Two of these hold a recorder case shut. Each swings on a 4 mm coiled spring pin, light duty and stainless, between ears that are 33.6 mm apart. The pin springs against 4 mm holes in ears and latch, so the latch stays where it is put. It must close by a push of the thumb and open by a pull.

Datum: the pin's centre, with "up" toward the lid and "in" toward the case. The lid has a catch bar, 36 mm wide, whose top edge is 50 mm up and lies from 4.2 to 6.7 mm in. Behind the bar there is free space to 12.6 mm in. The case's rim stands 4 mm in, from 14 to 23 mm up.

The latch keeps a foam gasket squeezed and takes 100 N when the case is dropped. Opened, it swings down 160 degrees. Outdoor use, cold and muddy. We build 600 cases, so 1,200 latches a year.

The latch is one profile, 33 mm wide, so I mould it in ABS lying on its side. The hook then needs no slide. Only the gap that parts the inner ribs does.

The arm is 4.5 mm thick, and its hook bears on the bar at 50 mm. At the hook's root 3.2 mm of thickness remains. There, 100 N acting 5.5 mm in gives 550 / (33 × 3.2² / 6) = 10 MPa, about a quarter of what ABS bears. But a sharp inner corner at this root raises the stress there about threefold, to 30 MPa: too much for a drop in the cold. So the corner has a radius of 1 mm, about a third of the thickness, which raises it only about 1.5 times, to 15 MPa. The bar starts 4.2 mm in, so there is room.

Behind the bar, the hook drops by 0.4 mm. As it swings about the pin, only 0.2 mm of this catches: the bar's inner edge is 50.45 mm from the pin's centre, and the hook's lowest point 50.23 mm. That is the click, and what keeps the latch shut. A ramp on the nose leads it over the bar at a push. The nose ends 12.2 mm in, just clear of the lid's wall. An outward lip at the top takes the fingertip.

The ribs facing the case are at most 4 mm high, to stop at the rim. The pin's eye is cored in the tool and drilled to 4 mm, so both sides line up.

CAD program (CadQuery, mm):

```python
"""Latch. The pin's centre is the origin; x points up, y in toward the case, and z along the pin."""

import math

import cadquery as cq

DRAFT = 1.5
PIN_D = 4
LATCH_W = 33
LATCH_PROFILE = [(-4.5, -2), (-2, -4.5), (50, -4.5), (55, -9), (57, -7.2), (53, -3), (53.8, 12.2), (53, 12.2), (50.3, 9.9), (49.6, 7.9), (50, 7.2), (50, 0),
                 (20, 0), (20, 4), (17.5, 4), (17.5, 0), (12, 0), (12, 3), (9.5, 3), (9.5, 0), (4.5, 0), (4.5, 2), (2, 4.5), (-2, 4.5), (-4.5, 2)]
LATCH_RIB_GAP = 15
LATCH_GAP_AT = (15, -0.2)
HOOK_R = 1  # in the inner corner at the hook's root
LATCH_TAPER = 0.6


def latch_gap():
    """What parts the latch's two cross ribs into four."""
    depth = 2 * LATCH_W
    mouth = LATCH_RIB_GAP + 2 * depth * math.tan(math.radians(DRAFT))
    return (
        cq.Workplane("XZ", origin=(*LATCH_GAP_AT, 0))
        .rect(LATCH_RIB_GAP, LATCH_RIB_GAP)
        .workplane(offset=-depth)
        .rect(mouth, mouth)
        .loft()
    )


def latch_moulding():
    half = LATCH_W / 2
    profile = cq.Wire.makePolygon([cq.Vector(x, y, 0) for x, y in LATCH_PROFILE], close=True)
    hook_root = [v for v in profile.Vertices() if v.X > 49 and abs(v.Y) < 0.1]
    profile = profile.fillet2D(HOOK_R, hook_root)

    # the corners are rounded by the draft on the upper half and stay sharp on the lower
    upper = cq.Workplane("XY").newObject([profile]).toPending().extrude(half, taper=LATCH_TAPER)
    end = profile.offset2D(-half * math.tan(math.radians(LATCH_TAPER)), "intersection")[0]
    lower = cq.Solid.makeLoft([profile, end.translate(cq.Vector(0, 0, -half))])

    return upper.union(cq.Workplane(obj=lower)).cut(latch_gap())


pin_hole = cq.Workplane("XY").circle(PIN_D / 2).extrude(LATCH_W, both=True)

result = latch_moulding().cut(pin_hole)
```
